In each pole of an air circuit breaker, the arc must leave the fixed contact and climb into a stack of splitter plates. This part leads it there. Datum: the front upper edge of the copper terminal, at its middle.
- Sits on the terminal's top face, which has two M5 threads 12 mm each side of the middle and 13.5 mm back.
- Carries an arcing tip, 20 wide, 14 high and 3 mm thick, on a flat flush with the terminal's front; tip centre 13 mm up.
- Leads the arc to at least 95 mm up.
- The last splitter plate is 6.4 mm in front, from 33 to 111 mm up. The chute is 82 mm wide inside.
- The chute's mouth has its rear edge 4.5 mm behind the datum, 25 to 31 mm up. The housing wall is 20 mm behind, at the terminal.
- Carries up to 110 kA peak until the arc is out.
- 10,500 a year.

The arc's root lands on this part and the current lasts only until the arc is out, so heat resistance counts for more than conductivity. Steel melts near 1500 °C, copper at 1083 °C, and steel is cheaper. At 10,500 a year I pierce and blank it from 3 mm strip, then bend it once into an L. Nickel plating follows, and then the tip is brazed on.

The upright is 40 mm wide and rises 103 mm. Its back lies 3 mm behind the datum, which leaves 1.5 mm to the chute's mouth. The foot ends 19.5 mm back, just short of the wall, with two 5.5 mm holes for M5 screws.

The inner bend radius is 2 mm, so the outer one is 5 mm. The tip's lower edge is 6 mm up and therefore lies wholly on the flat. A 4 mm inner radius would already leave that edge unsupported.

The part in FreeCAD (millimetres):

```python
"""Arc runner, drawn where it stands in the breaker: y runs back, z up, and the brief's datum is at (0, 181, 237)."""

import FreeCAD as App
import Part
from FreeCAD import Vector
from math import cos, radians

SHEET = 3
UPPER_TERMINAL_Z = 222
TERMINAL_T = 30
REAR_WALL = 201
CONTACT_Y = 178
TIP_T = 3
RUNNER_SCREWS = [(-12, 194.5), (12, 194.5)]

foot, face = UPPER_TERMINAL_Z + TERMINAL_T / 2, CONTACT_Y + TIP_T
top, end = 340, REAR_WALL - 0.5
width = 40
radius = 2  # inside the bend

# The bend's two arcs share one centre
bend_y = face + SHEET + radius
bend_z = foot + SHEET + radius


def point(y, z):
    return Vector(-width / 2, y, z)


def bend(r):
    middle = r * cos(radians(45))
    return Part.Arc(
        point(bend_y - r, bend_z),
        point(bend_y - middle, bend_z - middle),
        point(bend_y, bend_z - r),
    ).toShape()


upright = Part.makePolygon([
    point(face + SHEET, bend_z),
    point(face + SHEET, top),
    point(face, top),
    point(face, bend_z),
])
flange = Part.makePolygon([
    point(bend_y, foot),
    point(end, foot),
    point(end, foot + SHEET),
    point(bend_y, foot + SHEET),
])
section = Part.Wire(upright.Edges + [bend(radius + SHEET)] + flange.Edges + [bend(radius)])
runner = Part.Face(section).extrude(Vector(width, 0, 0))

holes = [Part.makeCylinder(5.5 / 2, SHEET + 2, Vector(x, y, foot - 1)) for x, y in RUNNER_SCREWS]
result = runner.cut(holes)
Part.show(result)
```
